This is the weight of a spinner lure, and the fry that the predator sees. Coordinates are x from nose to tail, z up from the belly, y across from the mid-plane.

- Fish shape, 15 to 25 mm long, 5.5 to 7.5 g, no lead.
- It holds a 0.7 mm stainless wire lying in y = 0. The wire enters at the nose (0, 7.2), runs to (2.2, 5.1), bows at 6 mm radius to (9.1, 4.3), goes straight to (19.3, 9.7), turns a 1.7 mm radius half loop to (20.9, 6.7), returns to (15.6, 3.9) and hooks up to end at (13.7, 5.4).
- A 5 mm split ring of 0.6 mm wire must pass through that half loop.
- Each flank seats a stock domed eye, 5.5 mm across, at (4.9, ±2.8, 7.7), tipped 12° forwards and up.
- A blade whirls above: stay below z = 14.
- Used wet; 100,000 a year.

Zinc is the dense, lead-free metal that die casts readily at 100,000 a year, and casting it round the wire locks the bow and hooked end by shape. At 6.7 g/cm³, 0.92 cm³ gives 6.2 g. That sets a fish 20 mm long, 12 deep and 8 thick.

The die parts in the wire's plane. Back and belly leave it with about 2 to 3° of draft. The eye sockets lean 12° from the pull, so their walls flare 18° and still release. Their floors are 5.7 mm across, which leaves room for paint round a 5.5 mm eye. Raised gill covers, about 0.3 mm proud towards the tail, make the flank read as a fish and slope enough to draw.

The tail narrows to 0.6 mm thick and stops at x = 20, leaving the wire's half loop open for the ring. The price is thin zinc, about a quarter of a millimetre, over the loop's lower leg; paint has to seal it.

The part in build123d (millimetres):

```python
"""Body."""

from math import asin, degrees, radians, tan
from build123d import *

BODY_ROWS = [  # x, belly, back, thickness
    (0, 6.3, 7.5, 1.4),
    (0.25, 5.6, 8.2, 2.7),
    (0.75, 4.8, 9.1, 4),
    (1.5, 3.8, 10.1, 5.3),
    (3, 2.2, 11.3, 6.9),
    (5, 0.8, 11.9, 7.8),
    (7, 0.1, 11.9, 8),
    (9, 0, 11.5, 7.9),
    (11, 0.3, 10.7, 7.5),
    (13, 1.1, 10, 6.8),
    (15, 2.1, 9.5, 5.8),
    (17, 3.4, 9.3, 4.6),
    (18.5, 4.8, 9.3, 3.5),
    (19.3, 5.5, 9, 2.6),
    (19.8, 6.1, 8, 1.6),
    (20, 6.6, 7.2, 0.6),
]
BODY_DRAFT, BODY_FULLNESS = 3, 1.5
EYE_D = 5.5
EYE_AT, EYE_FACING = (4.9, 2.8, 7.7), (-0.15, 1, 0.15)
SOCKET_D, SOCKET_DEEP, SOCKET_FLARE = EYE_D + 0.2, 2, 18  # takes a stock 5.5 mm lure eye after painting; the top coat fills the gap
GILL_R, GILL_CROWN, GILL_ROOT, GILL_FLARE, GILL_EDGE_R = 2.9, 0.4, 1, 30, 0.5
GILL_AT, GILL_FACING = (8.5, 3.8, 5.7), (-0.06, 1, 0.03)
WIRE_D, WIRE_CHAMFER = 0.7, 0.1
TAIL_SLOPE, LOWER_ARM_SLOPE = 28, 42
KINK_R, WIRE_EYE_R, BOW_R, ARM_LOOP_R = 1, 1.7, 6, 1.5
WRAP_R, WRAP_PITCH, WRAP_TURNS = WIRE_D + 0.05, WIRE_D + 0.1, 1.5
LINE_EYE_YAW = degrees(asin(WRAP_R / (2 * WIRE_EYE_R)))  # takes the line eye's second leg behind the lower arm
FRAME_START = Pos(13.7, 0, 5.4) * Rot(90, 0, TAIL_SLOPE - 90)
FRAME_BENDS = [  # straight, turn about the wire, bend, centre-line radius, pitch
    (1.2, 0, 90, KINK_R, 0),  # hooked end that anchors the tail eye
    (6, 0, 180, WIRE_EYE_R, 0),  # tail eye
    (11.6, 180, TAIL_SLOPE + LOWER_ARM_SLOPE, BOW_R, 0),  # bow inside the body
    (15.5, 0, 90, WIRE_EYE_R, 0),  # lower arm and line eye
    (0, LINE_EYE_YAW, 180, WIRE_EYE_R, 0),
    (WIRE_EYE_R, LINE_EYE_YAW - 90, 360 * WRAP_TURNS, WRAP_R, -WRAP_PITCH),  # left-hand wrap on the lower arm
    (0, 90, 14, BOW_R, 0),  # upper arm
    (8.2, 0, 35, KINK_R, 0),  # neck
    (1.8, 180, 255, ARM_LOOP_R, 0),  # arm loop
]
FRAME_END = 1.5  # shuts on the neck
STANDING = (Align.CENTER, Align.CENTER, Align.MIN)


def on_both_flanks(at, facing):
    return [Plane((at[0], side * at[1], at[2]), z_dir=(facing[0], side * facing[1], facing[2])).location for side in (-1, 1)]


def bent(start, bends, end):
    """The centre line of a wire that leaves start along x and bends toward y."""
    here = start
    with BuildLine() as path:
        for straight, turn, angle, radius, pitch in bends:
            if straight:
                Line(here.position, (here * Pos(straight, 0)).position)
            centre, steps = here * Pos(straight, 0) * Rot(turn, 0, 0) * Pos(0, radius), round(angle / 45) if pitch else 2
            spots = [centre * Rot(0, 0, angle * k / steps) * Pos(0, -radius, pitch * angle / 360 * k / steps) for k in range(steps + 1)]
            points, here = [spot.position for spot in spots], spots[-1]
            if pitch:
                Spline(points, tangents=(Plane(spots[0]).x_dir, Plane(here).x_dir), tangent_scalars=(1, 1))
            else:
                ThreePointArc(points)
        Line(here.position, (here * Pos(end, 0)).position)
    return path.wire()


def round_wire(path, d):
    with BuildPart() as wire:
        with BuildSketch(Plane(path @ 0, z_dir=path % 0)):
            Circle(d / 2)
        sweep(path=path)
    return wire.part


def make_wire_frame(bends=FRAME_BENDS, end=FRAME_END):
    with BuildPart() as frame:
        add(round_wire(bent(FRAME_START, bends, end), WIRE_D))
        chamfer(frame.faces().filter_by(GeomType.PLANE).edges(), WIRE_CHAMFER)
    return frame.part


def gill_cover():
    with BuildPart() as cover:
        with BuildSketch(Plane.XZ) as section:
            with BuildLine():
                Polyline((0, GILL_CROWN), (0, -GILL_ROOT), (GILL_R + GILL_ROOT * tan(radians(GILL_FLARE)), -GILL_ROOT), (GILL_R, 0))
                TangentArc((0, GILL_CROWN), (GILL_R, 0), tangent=(1, 0))
            make_face()
            fillet(section.vertices().sort_by_distance((GILL_R, 0))[0], GILL_EDGE_R)
        revolve(axis=Axis.Z)
    return cover.part


def body_form():
    """The body's outside, as the die forms it."""
    with BuildPart() as form:
        for x, belly, back, thick in BODY_ROWS:
            middle, shoulder = (back + belly) / 2, (back - belly) / 2 * (1 - tan(radians(BODY_DRAFT)))
            with BuildSketch(Plane.YZ.offset(x)):
                with BuildLine():
                    for y in (-thick / 2, thick / 2):
                        cheek, waist = BODY_FULLNESS * y, (8 - 4 * BODY_FULLNESS) / 3 * y  # the flank peaks at y
                        Bezier((0, back), (cheek, middle + shoulder), (waist, middle), (cheek, middle - shoulder), (0, belly))
                make_face()
        loft()
        with Locations(on_both_flanks(GILL_AT, GILL_FACING)):
            add(gill_cover())
        with Locations(on_both_flanks(EYE_AT, EYE_FACING)):
            Cone(SOCKET_D / 2, SOCKET_D / 2 + SOCKET_DEEP * tan(radians(SOCKET_FLARE)), SOCKET_DEEP, align=STANDING, mode=Mode.SUBTRACT)
    return form.part


with BuildPart() as body:
    add(body_form())
    add(make_wire_frame(), mode=Mode.SUBTRACT)

result = body.part
```
